Please design the base plate of a small quadcopter; everything else is built on it. The datum is the centre of the board stack, with x across, y toward the tail and z up from the underside.

- Motors at (±46.6, ±34.2): four M2 screws on a 9 mm circle, turned 45 degrees to the arm. A soft bumper's 4.6 mm peg snaps into a 4.5 mm hole on each motor axis.
- Board stack: M2 at (±18.03, 0) and (0, ±18.03). A USB socket, 8.9 × 3.2 mm, reaches the underside at (0, 12.5).
- Standoffs: M2 at (0, −27) and (±8.5, 32.4).
- Two upright 2 mm plates, inner faces at x = ±7, stand on it with tabs at y −43.9 to −39.2 and from −50 forward.

Each motor lifts 1.5 N. Leads are taped along the arms, bare solder sits just above, and a receiver aerial lies over the tail. Knocks are frequent. We need 200 a year.

Solder joints and an aerial sit close above, so the sheet should insulate and pass radio. Phenolic laminate does both, and a router cuts it without tooling.

I make it 3 mm thick with four arms. They are 9.4 mm wide at the root, 8 mm at the waist and 12.8 mm at the motor, which leaves 2.1 mm of material outside the screw holes. Thrust bends the root to 1.5 N × 35.6 mm / 13.5 mm³ = 4 MPa. The rest is reserve for knocks, though a hard blow on the tip will still break an arm.

The body widens to 41.4 mm to carry the side stack screws. Both faces are chamfered, 0.5 mm outside and 0.4 mm in the windows, so that edges do not cut tape or leads. The rear tab slots are 0.04 mm short for a push fit, with relieved corners; the front ones are open notches. Slots are 2.1 mm wide, with the play on the outer side.

The model, in CadQuery:

```python
"""Bottom plate."""

from math import atan2, cos, degrees, hypot, radians, sin, sqrt
import cadquery as cq

BOTTOM_T = 3
CAGE_T = 2
BAY = 14                                   # clear width between the two upright plates
EDGE, WINDOW_EDGE = 0.5, 0.4               # chamfers on both faces: outside, and in the windows
MOTOR_X, MOTOR_Y = 46.6, 34.2              # wide X, 115.6 across
ARM = hypot(MOTOR_X, MOTOR_Y)
ARM_ANGLE = degrees(atan2(MOTOR_Y, MOTOR_X))
M2_CLEAR = 2.2
MOTOR_PCD, MOTOR_BORE = 9, 4.5             # standard face of 11xx to 13xx motors: 4 x M2 on a 9 mm circle
STACK = 25.5                               # standard whoop board pattern, turned 45 degrees
STACK_R = STACK / sqrt(2)
STACK_HOLES = [(STACK_R, 0), (0, STACK_R), (-STACK_R, 0), (0, -STACK_R)]
REAR_X, REAR_Y, FRONT_Y = 8.5, 32.4, -27
POSTS = [(0, FRONT_Y), (REAR_X, REAR_Y), (-REAR_X, REAR_Y)]
ROOT_HALF, WAIST_HALF, PAD_HALF = 4.7, 4, 6.4
WAIST_FROM, WAIST_TO, PAD_FROM = 32, 48, 52.6     # along the arm from the centre
TIP_FROM, TIP_TO = 7.8, 14.9               # along the arm from the motor
NOSE_Y, PRONG_Y, SHOULDER_Y, TAIL_Y = -54.5, -51.9, -30.2, 35.5
NOSE_HALF, CHEST_HALF, BELLY_HALF, TAIL_HALF = 12, 14, 20.7, 12.7
TAIL = [(TAIL_HALF, 27.5, 6), (11.2, TAIL_Y, 2.5)]
TIP_WINDOW = [(7.3, -3.5, 0.6), (11.6, 0, 0.6), (7.3, 3.5, 0.6)]
SIDE_WINDOW = [(7.9, 1.4, 0.6), (14, 1.4, 0.6), (14, 3.2, 0.6), (13.1, 4.2, 0.6)]
USB_WINDOW = [(4.2, 9.9, 1), (5.5, 11, 1), (5.5, 16.2, 0.8), (3.2, 16.2, 0.8), (1.8, 14.9, 0.8)]
NOSE_WINDOWS = [[(1.5, -36.5, 0.7), (4.8, -36.5, 0.7), (4.8, -43.5, 0.7), (1.5, -39, 0.7)]]
CHIN_WINDOW = [(0, -41.5, 0.7), (4.6, -48, 0.7), (3, -50.5, 0.7)]
CAGE_X = BAY / 2 + CAGE_T / 2
LOW_TAB = (-43.9, -39.2)
NOSE_TAB = -50
SLOT_PLAY = 0.1                            # for the sheet's thickness, all of it on the slot's outer side
TAB_GRIP, NOTCH_PLAY = 0.02, 0.1           # at each end: the tabs are a push fit in the closed slots, and free in the open notches
EAR_D = 1.2
EAR_SPAN = 3.5
ROTORS = [("front left", 1, -1, 1, 0), ("front right", -1, -1, -1, 72), ("rear right", -1, 1, 1, 50), ("rear left", 1, 1, -1, -3)]


def profile(corners):
    """A closed outline through corners (x, y, radius)."""
    points = [c[:2] for c in corners]
    sketch = cq.Sketch().polygon(points + points[:1])
    for x, y, radius in corners:
        sketch = sketch.vertices(cq.selectors.NearestToPointSelector((x, y, 0))).fillet(radius).reset()
    return sketch


def flipped(corners, sx=1, sy=1):
    return [(sx * x, sy * y, r) for x, y, r in corners]


def both_sides(half):
    return half + [(-x, y, r) for x, y, r in reversed(half) if x]


def on_arm(s, v, side=1, end=1):
    """The point s along an arm and v off it toward the nose or tail."""
    a = radians(ARM_ANGLE)
    return side * (s * cos(a) - v * sin(a)), end * (s * sin(a) + v * cos(a))


def arm_root(x, v, end):
    """Where the arm's edge meets the body's side at x."""
    a = radians(ARM_ANGLE)
    return on_arm((x + v * sin(a)) / cos(a), v, 1, end)


def tab_slot(side, y0, y1, ears):
    """A slot for the cage plate on that side, with relieved corners at the ends that ears names."""
    x = side * (CAGE_X + SLOT_PLAY / 2)
    slot = cq.Workplane("XY").moveTo(x, (y0 + y1) / 2).rect(CAGE_T + SLOT_PLAY, y1 - y0).extrude(BOTTOM_T)
    relief = (
        cq.Workplane("XY")
        .pushPoints([(x, (y0 + EAR_D / 2, y1 - EAR_D / 2)[k]) for k in ears])
        .slot2D(EAR_SPAN, EAR_D)
        .extrude(BOTTOM_T)
    )
    return slot.union(relief)


def window_edges(part):
    return [e for face in part.faces("|Z").vals() for wire in face.innerWires() for e in wire.Edges()]


def bottom_outline():
    def arm(end, first):
        edge = [(WAIST_FROM, WAIST_HALF, 40), (WAIST_TO, WAIST_HALF, 12), (PAD_FROM, PAD_HALF, 2), (ARM + TIP_FROM, PAD_HALF, 2.5)]
        run = [(s, first * v, r) for s, v, r in edge] + [(ARM + TIP_TO, 0, 2)] + [(s, -first * v, r) for s, v, r in reversed(edge)]
        return [(*on_arm(s, v, 1, end), r) for s, v, r in run]

    return profile(both_sides([
        (3.7, NOSE_Y, 2), (CAGE_X, PRONG_Y, 2), (NOSE_HALF, PRONG_Y, 1.3), (NOSE_HALF, SHOULDER_Y - 1, 1.5), (CHEST_HALF, SHOULDER_Y + 1, 1.2),
        (*arm_root(CHEST_HALF, ROOT_HALF, -1), 1.8), *arm(-1, 1), (*arm_root(BELLY_HALF, -ROOT_HALF, -1), 6),
        (*arm_root(BELLY_HALF, -ROOT_HALF, 1), 6), *arm(1, -1), (*arm_root(TAIL_HALF, ROOT_HALF, 1), 1.6), *TAIL]))


def bottom_windows():
    windows = [both_sides(CHIN_WINDOW)] + [flipped(both_sides(USB_WINDOW), 1, end) for end in (1, -1)]
    windows += [flipped(w, side) for w in NOSE_WINDOWS for side in (1, -1)]
    for _, side, end, *_ in ROTORS:
        windows += [flipped(SIDE_WINDOW, side, end), [(*on_arm(ARM + s, v, side, end), r) for s, v, r in TIP_WINDOW]]
    return [profile(w) for w in windows]


def bottom_slots():
    return [slot for side in (1, -1) for slot in (
        tab_slot(side, LOW_TAB[0] + TAB_GRIP, LOW_TAB[1] - TAB_GRIP, (0, 1)), tab_slot(side, NOSE_Y, NOSE_TAB + NOTCH_PLAY, (1,)))]


def motor_holes(side, end):
    """The two outer holes of a motor, then the two inner ones."""
    k = MOTOR_PCD / 2 / sqrt(2)
    return [on_arm(ARM + s, v, side, end) for s in (k, -k) for v in (k, -k)]


MOTORS = [(side * MOTOR_X, end * MOTOR_Y) for _, side, end, *_ in ROTORS]
MOTOR_HOLES = [motor_holes(side, end) for _, side, end, *_ in ROTORS]
BOTTOM_HOLES = [p for holes in MOTOR_HOLES for p in holes] + STACK_HOLES + POSTS

plate = cq.Workplane("XY").placeSketch(bottom_outline()).extrude(BOTTOM_T)
plate = plate.faces("|Z").edges().chamfer(EDGE)
for window in bottom_windows():
    plate = plate.cut(cq.Workplane("XY").placeSketch(window).extrude(BOTTOM_T))
plate = plate.newObject(window_edges(plate)).chamfer(WINDOW_EDGE)
for slot in bottom_slots():
    plate = plate.cut(slot)
plate = (
    plate.faces(">Z").workplane(origin=(0, 0, 0))
    .pushPoints(BOTTOM_HOLES).hole(M2_CLEAR)
    .pushPoints(MOTORS).hole(MOTOR_BORE)
)

result = plate
```
